This is the front half of a busbar current transformer's insulating case, 10,000 a year; x, y, z start at the window's centre on the seam. A 125 × 50 mm pack at 720 V and 105 °C passes through, at least 12 mm by creepage from a 1.5 kg coil centred on the seam (210.6 × 126.6 × 28.2 mm, eye 155.8 × 71.8), and the rear half's bosses end at z = 8, at (±85, ±68) and (±72.5, ±16), with 2.9 mm screws standing 10.5 mm out. At the seam the rear half's walls are rebated on the coil's side to leave 1 mm, 12.3 mm deep round the window and 2.15 mm deep round the outside. Four foam pads on each half's floor, 28 × 16 × 8 mm at (±22.5, ±49.6), are squeezed to 5.9 mm and hold the coil along z. Six M5 screws with 8 mm caps run along y at z = 27, x = 0 and ±45; their ISO 4035 nuts push outward with 800 N at y = ±39, and the caps retract to ±34.8. On top, at y = 78.5, sit two terminals of 1.5 mm strip (14 × 10 mm, at x = ±15, z = 2.5) and a cover with two hooked arms, 6.4 mm over, 10 wide, 9.5 deep to the hooks.

Hot live bars and 800 N clamps call for a flame-retardant, glass-filled polyamide, moulded with 2.5 mm walls. The window is 127 × 60 mm. A 12 mm sleeve carries half the tunnel's wall past the seam, which gives about 14.3 mm of creepage.

Each nut lies in a cross slot 8.3 mm wide and 3 mm long, in a seat with two 2 mm gussets. The load acts 4.5 mm above the face, so 3,600 N mm on a root of about 175 mm³ gives 21 MPa. Ribs behind the gussets pass it on. The seat's keyhole narrows to 4.2 mm so the M5 screw cannot lift out; the tool has to release that undercut.

Six ribs on the tunnel centre the coil with 0.5 mm of play. Eight 7 mm posts, 12 mm high with 2.5 mm pilots, take the screws. The terminal pockets open toward the seam and grip by 0.08 mm. Cheeks 6 mm high hold the terminals down, and two ribs under the top wall catch the cover's hooks.

CAD program (build123d, mm):

```python
"""Case shell. The front shell, which carries the coil and the terminals."""

from build123d import *

WIDTH, HEIGHT, DEPTH = 220, 157, 45
CORNER_X, CORNER_Y, CORNER_R, EDGE_R = 21, 13.5, 4, 3
FACE, TOP = DEPTH / 2, HEIGHT / 2
WALL = 2.5
DRAFT, RIB_DRAFT = 1, 0.5
PLAY = 0.15
WINDOW_W, WINDOW_H, WINDOW_R = 127, 60, 0.6  # CT window for bars 125 wide
TUNNEL_W, TUNNEL_H = WINDOW_W + WALL, WINDOW_H + WALL  # middle of its wall
CHANNEL_W, CHANNEL_DEPTH = 16, 1.3
GROOVE_W, GROOVE_DEPTH, GROOVE_WRAP = 2.2, 0.5, 7.5
FRAME_W, FRAME_H, FRAME_CUT_X, FRAME_CUT_Y = 167, 102, 22.5, 20  # middle of the groove round the window
LIP_H = 2
SLEEVE_H = 12
RIB_T, RIB_H, COIL_PLAY = 1.5, 24, 0.5
BACKING_T, BACKING_H = 1.8, 4.7
PILOT_D = 2.5
POST_X, POST_Y, POST_D, POST_H = 85, 68, 7, 12
TUNNEL_POST_X, TUNNEL_POST_Y = 72.5, 16  # these screws hold the tunnel's seam shut against the bar clamps
TUNNEL_TIE_H = 7  # their ribs end short of the sleeve
CLAMP_PITCH = 45
CLAMP_STANDOFF = 4.5
SLOT_W, SLOT_L, SLOT_TO = 8.3, 3, 39  # for an ISO 4035 M5 nut, 2.7 thick at most
SEAT_W, SEAT_H, SEAT_FROM, SEAT_TO, SEAT_BLEND = 12, 8, 34.8, 42.5, 0.8
SEAT_BORE, SEAT_MOUTH = 5.3, 4.2
GUSSET_T, GUSSET_TO = 2, 49
LAYERS, LAYER_T, FILM_T = 7, 0.82, 0.05  # enamelled wire, with polyester film over each layer
CORE_W = 174
CORE_H = 90
CORE_PLAY, TROUGH_T, TAPE_T = 1, 1.5, 0.5
WOUND = TROUGH_T + LAYERS * (LAYER_T + FILM_T)
TAPED = WOUND + TAPE_T
TERMINAL_PITCH = 30
TERMINAL_AHEAD = 2.5  # in front of the seam
TERMINAL_THREAD = 4  # ISO metric M4, for an insulated ring lug or a wire each side, up to 6 mm2
BRASS_T = 1.5
BEND_R = 1.2
COLLAR_D = TERMINAL_THREAD + BRASS_T
BRIDGE_L, BRIDGE_W, POCKET_GRIP = 14, 10, 0.08
TAG_DEPTH = 10.5
CHEEK_GAP, CHEEK_H = 10.8, 6
HUMP_L = 21.5
HUMP_H = 14.5
HUMP_TAPER = 5
COVER_WALL = 1.5
ARM_X = 3.2
ARM_W = 10
CATCH_DEPTH = 9.5
HANGING = (Align.CENTER, Align.CENTER, Align.MAX)
UPWARD, DOWNWARD = (Align.CENTER, Align.MIN), (Align.CENTER, Align.MAX)
FLOOR = Location((0, 0, FACE - WALL), (0, 180, 0))  # inside a shell, looking toward the seam
POSTS = [(i * x, j * y) for x, y in ((POST_X, POST_Y), (TUNNEL_POST_X, TUNNEL_POST_Y))
         for j in (1, -1) for i in (-1, 1)]


def octagon(width, height, cut_x, cut_y, grow=0):
    """A rectangle with four cut corners, grown all round."""
    x, y = width / 2, height / 2
    half = [(x, y - cut_y), (x - cut_x, y), (cut_x - x, y), (-x, y - cut_y)]
    with BuildSketch() as shape:
        Polygon(*half, *[(-u, -v) for u, v in half], align=None)
        if grow:
            offset(amount=grow, kind=Kind.INTERSECTION)
    return shape.sketch


def case_form(inset=0):
    """Half the case as a solid, `inset` under its skin."""
    with BuildPart() as form:
        with BuildSketch() as outline:
            add(octagon(WIDTH, HEIGHT, CORNER_X, CORNER_Y, -inset))
            fillet(outline.vertices(), CORNER_R - inset)
        extrude(amount=FACE - inset, taper=DRAFT)
        fillet(form.edges().group_by(Axis.Z)[-1], max(EDGE_R - inset, 1))
    return form.part


def window_form(grow=0):
    """Half the window as a solid, with a channel in line with each clamp screw."""
    with BuildPart() as form:
        with BuildSketch():
            Rectangle(WINDOW_W + 2 * grow, WINDOW_H + 2 * grow)
            with GridLocations(CLAMP_PITCH, 0, 3, 1):
                Rectangle(CHANNEL_W + 2 * grow, WINDOW_H + 2 * (CHANNEL_DEPTH + grow))
        extrude(amount=FACE)
        draft(form.faces().filter_by(Plane.XY, reverse=True), Plane.XY, -RIB_DRAFT)
    return form.part


def clamp_seat():
    """A gusseted block, blended into a patch of wall under z = 0. Its keyhole keeps the screw, which keeps the nut."""
    with BuildPart() as seat:
        with BuildSketch():
            with Locations((0, SEAT_FROM)):
                Rectangle(SEAT_W, GUSSET_TO, align=UPWARD)
            with Locations((0, SEAT_TO)):
                Rectangle(SEAT_W - 2 * GUSSET_T, GUSSET_TO, align=UPWARD, mode=Mode.SUBTRACT)
        extrude(amount=SEAT_H)
        draft(seat.faces().filter_by(Plane.XY, reverse=True), Plane.XY, RIB_DRAFT)
        split(bisect_by=Plane((0, GUSSET_TO, 0), z_dir=(0, SEAT_H, GUSSET_TO - SEAT_TO)), keep=Keep.BOTTOM)
        with Locations((0, SEAT_TO, 0)):
            Box(1.5 * SEAT_W, 1.5 * SEAT_W, WALL, align=HANGING)
        fillet(seat.faces().filter_by(Plane.XY).sort_by(Axis.Z)[1].inner_wires()[0].edges(), SEAT_BLEND)
        with BuildSketch(Plane.XZ), Locations((0, CLAMP_STANDOFF)):
            Circle(SEAT_BORE / 2)
            Rectangle(SEAT_MOUTH, SEAT_H, align=UPWARD)
        extrude(amount=-GUSSET_TO, mode=Mode.SUBTRACT)
    return seat.part


def shell_outside():
    """The shell before it is hollowed."""
    with BuildPart() as body:
        add(case_form())
        # Six seats, each with a cross slot that holds an M5 nut by its flats
        for side in (0, 180):
            with Locations(Location((0, 0, FACE), side)), GridLocations(CLAMP_PITCH, 0, 3, 1):
                add(clamp_seat())
        with BuildSketch(*[Plane.XZ.offset(s * (SLOT_TO - SLOT_L / 2)) for s in (1, -1)]):
            with Locations((0, FACE + CLAMP_STANDOFF)), GridLocations(CLAMP_PITCH, 0, 3, 1):
                RegularPolygon(SLOT_W / 2, 6, major_radius=False, rotation=30)
                Rectangle(SLOT_W, SEAT_H, align=UPWARD)
        extrude(amount=SLOT_L / 2, both=True, mode=Mode.SUBTRACT)
        # Shallow grooves: a frame round the window, and four branches that run over the edge
        with BuildSketch(Plane.XY.offset(FACE)):
            add(octagon(FRAME_W, FRAME_H, FRAME_CUT_X, FRAME_CUT_Y, GROOVE_W / 2))
            with GridLocations(FRAME_W - 2 * FRAME_CUT_X, 0, 2, 1):
                Rectangle(GROOVE_W, HEIGHT)
            add(octagon(FRAME_W, FRAME_H, FRAME_CUT_X, FRAME_CUT_Y, -GROOVE_W / 2), mode=Mode.SUBTRACT)
        extrude(amount=-GROOVE_WRAP, mode=Mode.SUBTRACT)
        add(case_form(GROOVE_DEPTH))
        # Window
        add(window_form(), mode=Mode.SUBTRACT)
        fillet(body.edges(Select.LAST).filter_by_position(Axis.Z, 1, DEPTH), WINDOW_R)
    return body.part


def coil_room(wall):
    """What a wall of this thickness leaves free inside a shell."""
    return case_form(wall) - window_form(wall)


def seam_opening(wall):
    """That room's outline at the seam."""
    return coil_room(wall).faces().sort_by(Axis.Z)[0]


def inner_ribs():
    """The ribs inside a shell, standing on its floor."""
    with BuildPart() as ribs:
        # One behind each gusset takes the clamp's force to the tunnel and the outer wall
        with BuildSketch():
            with GridLocations(CLAMP_PITCH, 0, 3, 1), GridLocations(SEAT_W - GUSSET_T, 0, 2, 1):
                Rectangle(BACKING_T, HEIGHT - 1.5 * WALL)
            Rectangle(WIDTH, WINDOW_H + 2 * WALL, mode=Mode.SUBTRACT)
        extrude(amount=BACKING_H, taper=RIB_DRAFT)
        # Two at each corner of the window carry the tunnel's walls on to the outer wall
        with BuildSketch():
            with GridLocations(0, TUNNEL_H, 1, 2):
                Rectangle(WIDTH - 1.5 * WALL, BACKING_T)
            Rectangle(TUNNEL_W, HEIGHT, mode=Mode.SUBTRACT)
            with GridLocations(TUNNEL_W, 0, 2, 1):
                Rectangle(BACKING_T, HEIGHT - 1.5 * WALL)
        extrude(amount=BACKING_H, taper=RIB_DRAFT)
        # Two under the top wall catch the cover's barbs
        with BuildSketch(), Locations((0, TOP - WALL / 2)), GridLocations(2 * ARM_X + PLAY + RIB_T, 0, 2, 1):
            Rectangle(RIB_T, CATCH_DEPTH + PLAY - WALL / 2, align=DOWNWARD)
        extrude(amount=FACE - WALL, taper=RIB_DRAFT)
    return ribs.part


def hollow_shell():
    """What both shells share."""
    with BuildPart() as shell:
        add(shell_outside())
        add(coil_room(WALL), mode=Mode.SUBTRACT)
        with Locations(FLOOR):
            add(inner_ribs())
    return shell.part


def top_openings(ahead):
    """Slots from the seam into the top wall, for the cover's arms and the terminals' collars."""
    with BuildPart() as openings:
        with BuildSketch(Plane.XZ.offset(-TOP)):
            Rectangle(2 * (ARM_X + PLAY), ARM_W + 2 * PLAY)
            with Locations((0, ahead - BRIDGE_W / 2)), GridLocations(TERMINAL_PITCH, 0, 2, 1):
                SlotCenterToCenter(BRIDGE_W, COLLAR_D + 2 * PLAY, rotation=90)
        extrude(amount=WALL + 2 * PLAY, both=True)
    return openings.part


def terminal_section(inset=0):
    """The terminal's bent strip, `inset` under both its faces, with two long legs."""
    with BuildSketch() as strip:
        for depth, mode in ((inset, Mode.ADD), (BRASS_T - inset, Mode.SUBTRACT)):
            with Locations((0, BRASS_T - depth)):
                RectangleRounded(BRIDGE_L - 2 * depth, 2 * TAG_DEPTH, BEND_R + BRASS_T - depth,
                                 align=DOWNWARD, mode=mode)
        with Locations((0, -TAG_DEPTH)):
            Rectangle(BRIDGE_L, TAG_DEPTH, align=DOWNWARD, mode=Mode.SUBTRACT)
    return strip.sketch


def terminal_cheeks():
    # A pair holds each terminal down, keeps the wire under the clamp plate and locates the cover
    foot = HUMP_L / 2 - COVER_WALL
    with BuildPart() as cheeks:
        with BuildSketch(), Locations((0, TOP - WALL / 2)), GridLocations(TERMINAL_PITCH, 0, 2, 1):
            Trapezoid(2 * foot - PLAY, CHEEK_H + WALL / 2, 90 - HUMP_TAPER, align=UPWARD)
            Rectangle(CHEEK_GAP, HUMP_H, align=UPWARD, mode=Mode.SUBTRACT)
        extrude(amount=TERMINAL_AHEAD + BRIDGE_W / 2, taper=RIB_DRAFT)
    return cheeks.part


def seam_lips():
    """The inner halves of the tunnel and the outer wall, carried on past the seam."""
    rings = (seam_opening(WALL / 2) - seam_opening(WALL)).faces().sort_by(SortBy.AREA)
    with BuildPart() as lips:
        for ring, height in zip(rings, (SLEEVE_H, LIP_H)):
            with BuildPart() as lip:
                extrude(ring, amount=height, dir=(0, 0, -1))
                draft(lip.faces().filter_by(Plane.XY, reverse=True), Plane.XY, -RIB_DRAFT)
    return lips.part


def screw_posts(diameter, height):
    """Eight posts on the floor, each tied to the outer wall or the tunnel by a rib."""
    with BuildPart() as posts:
        with BuildSketch(), Locations(*POSTS):
            Circle(diameter / 2)
        extrude(amount=height, taper=RIB_DRAFT)
        with BuildSketch(), GridLocations(2 * POST_X, POST_Y + TOP - WALL, 2, 2):
            Rectangle(RIB_T, TOP - WALL - POST_Y)
        extrude(amount=POST_H - WALL, taper=RIB_DRAFT)
        with BuildSketch(), GridLocations(TUNNEL_POST_X + TUNNEL_W / 2, 2 * TUNNEL_POST_Y, 2, 2):
            Rectangle(TUNNEL_POST_X - TUNNEL_W / 2, RIB_T)
        extrude(amount=TUNNEL_TIE_H, taper=RIB_DRAFT)
    return FLOOR * posts.part


eye = 2 * (CORE_PLAY + TAPED + COIL_PLAY)
with BuildPart() as centring:  # six ribs on the tunnel centre the coil by its eye
    with BuildSketch():
        Rectangle(CORE_W - eye, RIB_T)
        with GridLocations(CLAMP_PITCH, 0, 2, 1):
            Rectangle(RIB_T, CORE_H - eye)
        Rectangle(WINDOW_W + 1.5 * WALL, WINDOW_H + 1.5 * WALL, mode=Mode.SUBTRACT)
    extrude(amount=RIB_H, taper=RIB_DRAFT)
with BuildPart() as shell:
    add(hollow_shell())
    # A lip on the outer wall and a sleeve round the tunnel lap the rear shell
    add([seam_lips(), FLOOR * centring.part])
    # Posts for the case screws, cored to the floor
    add(screw_posts(POST_D, POST_H))
    with BuildSketch(Plane.XY.offset(FACE - WALL - POST_H)), Locations(*POSTS):
        Circle(PILOT_D / 2)
    extrude(amount=POST_H, taper=RIB_DRAFT, mode=Mode.SUBTRACT)
    # Pockets into which the terminals are pressed edgewise from the seam
    add(top_openings(TERMINAL_AHEAD), mode=Mode.SUBTRACT)
    add(terminal_cheeks())
    with BuildSketch(Plane.XY.offset(TERMINAL_AHEAD)), Locations((0, TOP)), GridLocations(TERMINAL_PITCH, 0, 2, 1):
        add(terminal_section(POCKET_GRIP / 2))
    extrude(amount=BRIDGE_W / 2, both=True, mode=Mode.SUBTRACT)

result = shell.part
```
